- Purpose: keeps the battery of a robotic mower from rattling, and takes up tolerances between pack and hatch.
- Above it: the pack, 640 g. Its underside is flat over 80 × 66 mm, with rounded edges beyond, 96 × 70 mm in all.
- Below it: the hatch's dished floor, 122 × 67 mm with 4 mm corner radii. Its sides slope outward from a 1.5 mm fillet. The pad is glued to this floor.
- Gap between the two with the hatch closed: 7 mm.
- Wanted push on the pack: about 30 N, five times its weight. The hatch's four screws must still close it by hand.
- Dry bay, 0 to 50 °C.
- One per mower, 20,000 a year.

The pad has to fill 7 mm and still push, so it is 10 mm thick and gets squeezed by 3 mm, or 30%. Spread over the pack's flat 80 × 66 mm, 30 N is only 5.7 kPa. That calls for a soft open-cell foam; a firm one would bow the hatch.

It measures 120 × 66 mm and so nearly fills the floor of the dish, whose sloping sides centre it. They can't hold it when the hatch is taken off and turned over; the glue does. It is wider than the pack, so its sideways position under it needn't be exact. The 6 mm corner radii clear the 4 mm corners of the dish.

A plain outline in sheet foam is cut in one stroke on a steel-rule die. The force depends on the foam grade and is to be tested.

The model, in OpenSCAD:

```openscad
// Battery pad.

$fn = 96;

BATTERY_PAD = [120, 66, 10, 6];

module oblong(w, h, r) {
    offset(r) square([w - 2 * r, h - 2 * r], center = true);
}

linear_extrude(BATTERY_PAD[2])
    oblong(BATTERY_PAD[0], BATTERY_PAD[1], BATTERY_PAD[3]);
```
